We need the foot of a 175 kg welding robot arm, 300 a year. Measure from the pedestal face and the vertical turning axis, x forward. The pedestal has four M16 threads on a 285 mm square and 12 mm pins at x 145, y ±114. The turning gearbox's fixed face sits 85 mm up: 160 mm spigot, nine M10 threads on a 120 mm circle, the first on x, an 8 mm dowel on the same circle at 20°, and an 8 mm grease outlet 70 mm out at 100°, both counted from x towards y. It brings 900 N m of twist and 2 kN m of tilt. Above it, parts turn out to 134 mm radius, under a 340 mm skirt that starts at 180 mm. A 58 mm cable tube stands in the centre. The skirt's stop, 187 mm out, hangs down to 174 mm and must meet a 22 mm pin behind the axis. Cables enter through a 262 × 130 mm panel at x −272, with M5 screws at y 0 and ±124, heights 13 and 127 mm. An M5 earth screw and an M5 post for a cable clip go under the deck, and a 5 mm gauge that sets the axis's zero enters the drum at x 0 on the +y side, 165 mm up.

Weight does no harm at the foot, so I choose cast iron, poured in sand. One core forms the cable room under the deck and in the box behind it.

Tilt along the diagonal pulls one anchor with about 2,000 / 0.403 = 5 kN, which an 18 mm thick foot, 328 mm square, passes on easily. The gearbox stands on a 17 mm deck. Its screws come from below and bear on a milled pad 144 mm across; a 230 mm opening in the floor lets the core out and a spanner in. The drum round the deck narrows from about 320 mm at the foot to 313 mm, with walls of 8 to 13 mm, and ends at 177 mm, 3 mm under the skirt, so it shields the drive.

The drive leans on the stop with 900 / 0.187 = 4.8 kN. I give its pin a socket 30 mm deep in a boss of its own. A crash at full speed hits harder and bends the pin, which is then drawn by a thread in its top and changed. Seats are milled from below, above and behind, with 3 mm of stock, or 2.4 to 6 mm on the sloping rear face, and 1.5° of draft.

CAD program (FreeCAD, mm):

```python
"""Base."""

import math
import FreeCAD as App
import Part
from FreeCAD import Vector

X, Y, Z, ORIGIN = Vector(1, 0, 0), Vector(0, 1, 0), Vector(0, 0, 1), Vector(0, 0, 0)
V = Vector
DRAFT = 1.5
STOCK = 3  # on cast faces that are machined
LEAD = 0.6  # lead-in chamfer of seats
O_GROOVE = (1.95, 3.4)
MOTOR_GROOVE = (1.15, 2.1)
PITCH = {3: 0.5, 4: 0.7, 5: 0.8, 6: 1, 8: 1.25, 10: 1.5, 12: 1.75, 20: 2.5}  # ISO 261 coarse
CLEAR = {3: 3.4, 4: 4.5, 5: 5.5, 6: 6.6, 8: 9, 10: 11}  # ISO 273 medium
DRILL_POINT, JIG_POINT = 140, 118
GAUGE_D = 5

REDUCER_1_OUTPUT = 160  # hollow, size 50
REDUCER_1_BOLTS = (120, 9, 10, 0)  # circle, count, thread, first angle


def polar(radius, angle):
    return V(radius * math.cos(math.radians(angle)), radius * math.sin(math.radians(angle)), 0)


def bolt_circle(centre, pcd, count, first=0):
    return [centre + polar(pcd / 2, first + k * 360 / count) for k in range(count)]


def dowel_spot(centre, pattern):
    """Midway between the first two bolts, where a dowel clocks the link to its reducer."""
    return bolt_circle(centre, pattern[0], 1, pattern[3] + 180 / pattern[1])[0]


def neighbours(corners):
    """Each corner between the one before and the one after it."""
    return zip(corners[-1:] + corners[:-1], corners, corners[1:] + corners[:1])


def outline(corners):
    """A closed wire through corners (x, y) or (x, y, radius)."""
    turns = []
    for before, here, after in neighbours(corners):
        p = V(here[0], here[1], 0)
        if len(here) == 3:
            radius = here[2]
            u = (V(before[0], before[1], 0) - p).normalize()
            v = (V(after[0], after[1], 0) - p).normalize()
            half = u.getAngle(v) / 2
            reach = radius / math.tan(half)
            middle = p + (u + v).normalize() * (radius / math.sin(half) - radius)
            turns.append((p + u * reach, middle, p + v * reach))
        else:
            turns.append((p, None, p))
    edges = []
    for (start, middle, end), following in zip(turns, turns[1:] + turns[:1]):
        if middle is not None:
            edges.append(Part.Arc(start, middle, end).toShape())
        edges.append(Part.LineSegment(end, following[0]).toShape())
    return Part.Wire(edges)


def inset(corners, by):
    """The corners of a counterclockwise outline, moved inwards."""
    moved = []
    for before, here, after in neighbours(corners):
        p = V(here[0], here[1], 0)
        a = (p - V(before[0], before[1], 0)).normalize()
        b = (V(after[0], after[1], 0) - p).normalize()
        m, n = Z.cross(a), Z.cross(b)
        p = p + (m + n) * (by / (1 + m.dot(n)))
        radius = [r - by if a.cross(b).z > 0 else r + by for r in here[2:]]
        moved.append((p.x, p.y, *radius))
    return moved


def oblong(x0, x1, y0, y1, radius):
    return [(x0, y0, radius), (x1, y0, radius), (x1, y1, radius), (x0, y1, radius)]


def prism(corners, height):
    return Part.Face(outline(corners)).extrude(Z * height)


def drafted(corners, bottom, top, radius):
    """A drafted block with a rounded upper edge."""
    upper = inset(corners, (top - bottom) * math.tan(math.radians(DRAFT)))
    block = Part.makeLoft([outline(corners).translated(Z * bottom), outline(upper).translated(Z * top)], True, True)
    return block.makeFillet(radius, [e for e in block.Edges if e.CenterOfMass.z > top - 0.01])


def spun(points):
    """Revolves a half section (radius, z) about the Z axis."""
    return Part.Face(outline(points).rotated(ORIGIN, X, 90)).revolve(ORIGIN, Z, 360)


def boss(at, d, height):
    """A drafted round that narrows from its foot."""
    return Part.makeCone(d / 2, d / 2 - height * math.tan(math.radians(DRAFT)), height, at, Z)


def rod(at, out, d, length):
    return Part.makeCylinder(d / 2, length, at, out)


def seat(at, d, height):
    """A bore with a lead-in chamfer at its mouth."""
    r = d / 2
    return spun([(0, 0), (r, 0), (r, height - LEAD), (r + LEAD, height), (0, height)]).translated(at)


def holes(spots, out, d, depth, kind="drill", through=True, sink=(), point=DRILL_POINT):
    """Equal holes: "drill", "tap" or "ream". The spots lie on the face that a screw head or the mating piece bears on.
    The sink is a counterbore or spot face above the spots: diameter, height."""
    core, drilled = d, depth
    if kind == "tap":
        core = round(d - PITCH[d], 2)
        drilled += 0 if through else 2.5 * PITCH[d]
    elif kind == "ream":
        core = d - 0.15
        drilled += 0 if through else 1
    tip = 0 if through else core / 2 / math.tan(math.radians(point / 2))
    points = [(0, -drilled - tip)]
    if kind == "tap" and drilled > depth:
        points += [(core / 2, -drilled), (core / 2, -depth), (d / 2, -depth)]
    else:
        points += [(d / 2, -drilled)]
    points += [(d / 2, 0)]
    if sink:
        points += [(sink[0] / 2, 0), (sink[0] / 2, sink[1])]
    points += [(0, points[-1][1])]
    cutter = spun(points)
    return [cutter.transformed(App.Placement(p, App.Rotation(Z, out)).toMatrix()) for p in spots]


def tapped(spots, out, d, depth, through=False, sink=()):
    return holes(spots, out, d, depth, "tap", through, sink)


def reamed(spots, out, d, depth, through=False, sink=()):
    return holes(spots, out, d, depth, "ream", through, sink)


def gauge_hole(at, out, depth=6):
    """Takes the mastering gauge."""
    return reamed([at], out, GAUGE_D, depth)


def ring_rebate(face, bore, groove):
    """Room for an O-ring round a spigot, in the face that it seals."""
    return rod(face - Z * groove[0], Z, bore + 2 * groove[1], groove[0])


def grease_port(at, way, deep=28, bore=4):
    """Each reducer is filled on its motor's side and drained on its output's, so that new grease drives the old through it."""
    return tapped([at], way, 10, 13) + holes([at - way * 14], way, bore, deep - 14, through=False, point=JIG_POINT)


FOOT_HALF, FOOT_HIGH, ANCHOR_PITCH = 164, 18, 285
BASE_D, BASE_HIGH, BASE_WALL = 320, 177, 11
DECK_UNDER, DECK_TOP = 68, 85  # reducer 1 stands on the deck
DECK_PAD_D = 142  # the heads of its screws bear on a round pad under the deck
BOX_REAR, BOX_HALF, BOX_HIGH = -272, 139, 138
BOX_PLAN = [(0, -124), (0, 124), (-145, 124, 20), (-178, BOX_HALF, 20), (BOX_REAR - 6, BOX_HALF, 14), (BOX_REAR - 6, -BOX_HALF, 14), (-178, -BOX_HALF, 20), (-145, -124, 20)]
BOX_WINDOW = oblong(-116, 116, 22, 118, 12)
FLOOR_OPENING = 230
STOP_1_RADIUS, STOP_1_SEAT = 187, 150
STOP_PIN_D = 22
STOP_PIN_IN = 30
STOP_1 = V(-STOP_1_RADIUS, 0, STOP_1_SEAT)
BASE_EARTH = V(-80, -42, DECK_UNDER + 3)
DOWEL_1 = dowel_spot(Z * DECK_TOP, REDUCER_1_BOLTS)
BASE_CLIP = V(-95, 16, DECK_UNDER + 3)
DRAIN_1_WAY, DRAIN_1_RADIUS, DRAIN_1_FACE, DRAIN_1_D = polar(1, 100), 70, 159, 8  # from under reducer 1 through the deck
DRAIN_1, DRAIN_1_PLUG = DRAIN_1_WAY * DRAIN_1_RADIUS + Z * DECK_TOP, DRAIN_1_WAY * DRAIN_1_FACE + Z * (DECK_TOP - 9)
PANEL_SPOTS = [V(BOX_REAR, y, z) for y in (-124, 0, 124) for z in (13, 127)]
BASE_CLAMPING = holes(bolt_circle(Z * (DECK_TOP - 1), 210, 4, 45), Z, 6.6, 14)
BASE_FOOT = [
    Part.makeBox(456, 342, 2 * STOCK, V(-57 - 456 / 2, -342 / 2, -2 * STOCK)),  # foot
    rod(Z * DECK_UNDER, -Z, 150, STOCK),  # deck underside
    *holes(bolt_circle(Z * DECK_UNDER, REDUCER_1_BOLTS[0], REDUCER_1_BOLTS[1], REDUCER_1_BOLTS[3]), -Z, CLEAR[10], DECK_TOP - DECK_UNDER + STOCK),  # reducer 1 screws
    *holes(bolt_circle(ORIGIN, ANCHOR_PITCH * math.sqrt(2), 4, 45), -Z, 18, FOOT_HIGH),  # anchor holes for M16
    *tapped([BASE_CLIP], -Z, 5, 9),  # clip post
    *tapped([BASE_EARTH], -Z, 5, 8, sink=(24, 2)),  # earth screw
    *holes([V(145, y, 0) for y in (-114, 114)], -Z, 12, FOOT_HIGH, "ream")]  # floor dowels
BASE_DECK = [
    rod(Z * (DECK_TOP + 5), Z, 186, STOCK),  # deck rim
    seat(Z * DECK_TOP, REDUCER_1_OUTPUT, 5),  # reducer 1 seat
    rod(Z * (DECK_TOP - 3.2), Z, 66, 3.2),  # sleeve collar recess
    ring_rebate(Z * DECK_TOP, 66, O_GROOVE),  # reducer 1 O-ring
    rod(Z * (DECK_UNDER - 1), Z, 58, 15),  # sleeve bore
    rod(STOP_1, Z, 44, STOCK),  # stop boss
    seat(STOP_1 - Z * STOP_PIN_IN, STOP_PIN_D, STOP_PIN_IN),  # stop pin socket
    *holes([DRAIN_1 - Z * MOTOR_GROOVE[0]], Z, DRAIN_1_D - 1, 7, through=False, sink=(13.25, MOTOR_GROOVE[0])),  # grease drain
    *reamed([DOWEL_1], Z, 8, 8)]  # reducer 1 dowel
BASE_REAR = [
    Part.makeBox(7, 296, 156, V(BOX_REAR - 7, -296 / 2, 68 - 156 / 2)),  # panel face
    *tapped(PANEL_SPOTS, -X, 5, 10)]  # panel screws
BASE_JIG = gauge_hole(V(0, 157, 165), Y, 5)
BASE_DRAIN = grease_port(DRAIN_1_PLUG, DRAIN_1_WAY, DRAIN_1_FACE - DRAIN_1_RADIUS + 4, DRAIN_1_D)


def base_skin():
    foot = drafted(oblong(-FOOT_HALF, FOOT_HALF, -FOOT_HALF, FOOT_HALF, 20), -STOCK, FOOT_HIGH, 3)
    box = drafted(BOX_PLAN, -STOCK, BOX_HIGH, 4)
    skin = foot.fuse(box).fuse(boss(-Z * STOCK, BASE_D + 2, BASE_HIGH + STOCK)).removeSplitter()
    inner = BASE_D / 2 - BASE_WALL - 1
    skin = skin.cut(spun([(0, DECK_TOP + STOCK), (76, DECK_TOP + STOCK), (77, DECK_TOP + 8), (89, DECK_TOP + 8), (91, DECK_TOP - 1, 3), (inner - 2.5, DECK_TOP - 1, 6), (inner, BASE_HIGH + 1), (0, BASE_HIGH + 1)]))
    skin = skin.fuse(boss(V(-STOP_1_RADIUS, 0, BOX_HIGH - 1), 66, STOP_1_SEAT - BOX_HIGH + 1 + STOCK))
    return skin.removeSplitter()


def base_room():
    """The cable room under the deck and in the connector box."""
    room = prism([(-60, -112), (-60, 112), (-148, 112, 10), (-182, 126, 10), (-254, 126, 8), (-254, -126, 8), (-182, -126, 10), (-148, -112, 10)], BOX_HIGH - 20).translated(Z * 10)
    room = room.cut(rod(Z * (DECK_UNDER + 3), Z, BASE_D - 4, BOX_HIGH))
    room = room.cut(rod(Z * (DECK_UNDER - STOCK), Z, DECK_PAD_D + 4, BOX_HIGH))
    inner = BASE_D / 2 - BASE_WALL
    room = room.fuse(spun([(0, -STOCK - 1), (FLOOR_OPENING / 2, -STOCK - 1), (FLOOR_OPENING / 2, 16), (inner, 16, 6), (inner, DECK_UNDER + 2, 6), (DECK_PAD_D / 2 + 2, DECK_UNDER + 2), (DECK_PAD_D / 2, DECK_UNDER - STOCK), (25, DECK_UNDER - STOCK), (25, DECK_TOP + 4), (0, DECK_TOP + 4)]))
    upright = App.Placement(V(BOX_REAR - 8, 0, 0), App.Rotation(V(1, 1, 1), 120))
    room = room.fuse(prism(BOX_WINDOW, 30).transformed(upright.toMatrix())).removeSplitter()
    room = room.cut(rod(STOP_1, -Z, 66, STOP_PIN_IN + 6))
    room = room.cut(rod(DRAIN_1_PLUG, -DRAIN_1_WAY, 21, DRAIN_1_FACE - 68))
    return room.removeSplitter()


def make_base():
    base = base_skin().cut(base_room())
    for cutter in BASE_CLAMPING + BASE_FOOT + BASE_DECK + BASE_REAR + BASE_JIG + BASE_DRAIN:
        base = base.cut(cutter)
    return base.removeSplitter()


result = make_base()
Part.show(result)
```
